A drone's propeller has two folding blades, each turning on a 5 mm shoulder screw 20 mm from the rotor's axis, and this part supports the ends of those screws that lie away from the hub. Two posts on the hub, on the line square to the blades and 11 mm either side of the axis, offer flat ends with M3 screws; the shoulders leave 2 mm for the part, and 10 mm washers bear on it round each pivot. At full speed each blade pulls outward with about 830 N, half of it here; the part flies in rain, and 80,000 are wanted a year.

The job needs a flat plate with accurate holes, so it is stamped from 5052 aluminium. It is then tumbled and anodised against the weather.

The shoulders fix the thickness at 2 mm. The pivot holes are 5.1 mm and the post holes 3.3 mm; there is also a 10 mm hole in the middle.

The outline is 55 x 32 mm, wide at the posts and tapering to the pivots. At a pivot the plate is 19.4 mm wide, which leaves 14.3 x 2 = 28.6 mm² beside the hole. Half of one blade's pull, 415 N, stresses that by 15 MPa, and the hole's edge by 415 / (5 x 2) = 42 MPa. Both are low for this alloy. The tips reach 7.5 mm beyond the pivots, so the washers are fully supported.

The model, in FreeCAD:

```python
"""Blade plate."""

import FreeCAD as App
import Part
from FreeCAD import Vector

PIVOT_X = 20
HUB_BOLT = 11
PLATE_T = 2


def slab(corners, z0, z1):
    """An extrusion from z0 to z1 of corners (x, y, radius), anticlockwise."""
    points = [Vector(x, y, z0) for x, y, r in corners]
    body = Part.Face(Part.makePolygon(points + points[:1])).extrude(Vector(0, 0, z1 - z0))
    for x, y, r in corners:
        middle = Vector(x, y, (z0 + z1) / 2)
        body = body.makeFillet(r, [e for e in body.Edges if (e.CenterOfMass - middle).Length < 1e-4])
    return body


def pegs(spots, d, z0, z1):
    """Round bosses or holes, d across."""
    return [Part.makeCylinder(d / 2, z1 - z0, Vector(x, y, z0)) for x, y in spots]


CENTRE = [(0, 0)]
HUB_BOLTS, PIVOTS = [(0, HUB_BOLT), (0, -HUB_BOLT)], [(PIVOT_X, 0), (-PIVOT_X, 0)]
HUB = [(PIVOT_X + 7.5, -5, 4), (PIVOT_X + 7.5, 5, 4), (10, 16, 5), (-10, 16, 5), (-PIVOT_X - 7.5, 5, 4), (-PIVOT_X - 7.5, -5, 4), (-10, -16, 5), (10, -16, 5)]

p = slab(HUB, 0, PLATE_T)
p = p.cut(pegs(HUB_BOLTS, 3.3, 0, PLATE_T))
p = p.cut(pegs(PIVOTS, 5.1, 0, PLATE_T))
p = p.cut(pegs(CENTRE, 10, 0, PLATE_T))

result = p
Part.show(result)
```
